In a small slipping clutch, a coil spring presses on a cork ring, and something flat has to go between them. It must turn with the clutch's hub, so that the cork rubs on it and the spring never gets twisted.

The hub's stem is 8 mm in diameter, with one flat 3 mm from its axis. The cork ring is 16 mm outside and 8.2 inside. The spring has the same outside diameter, 1.5 mm wire, and presses with about 54 N. Up to 2 mm of height is free between cork and spring. The part passes 0.1 N m to the stem, and must follow along it as the cork wears by half a millimetre. Dry, indoors, no grease. We make five clutches a year.

A D-shaped hole does the keying without a separate key. The hole is 8.2 mm round with its flat 3.1 mm from the axis: 0.1 mm of play all round, so the washer slides freely but turns only about 2° before the stem's flat catches it. The 0.1 N m then bears on the edge of the flat, 2.6 mm out, with some 38 N.

The outside is 16 mm, to cover the cork. The spring presses near the rim, on a mean diameter of 14.5 mm, so the washer must be stiff enough to spread the force inward; 1.5 mm of 304 stainless does that and keeps a clean rubbing face without plating. It is cut from sheet by laser and tumbled, because a burr would tear the cork.

CAD program (CadQuery, mm):

```python
"""Pressure washer."""

import cadquery as cq

FRICTION = (16, 8.2, 1)
PRESSURE_T = 1.5
KEY_FLAT = 3
KEY_PLAY = 0.1

bore = (
    cq.Workplane("XY")
    .circle(FRICTION[1] / 2)
    .extrude(PRESSURE_T)
    .cut(
        cq.Workplane("XY", origin=(0, KEY_FLAT + KEY_PLAY, 0))
        .rect(2 * FRICTION[1], 2 * FRICTION[1])
        .extrude(PRESSURE_T)
        .intersect(
            cq.Workplane("XY", origin=(0, KEY_FLAT + KEY_PLAY, 0))
            .box(FRICTION[1], FRICTION[1], PRESSURE_T, centered=(True, False, False))
        )
    )
)

result = cq.Workplane("XY").circle(FRICTION[0] / 2).extrude(PRESSURE_T).cut(bore)
```
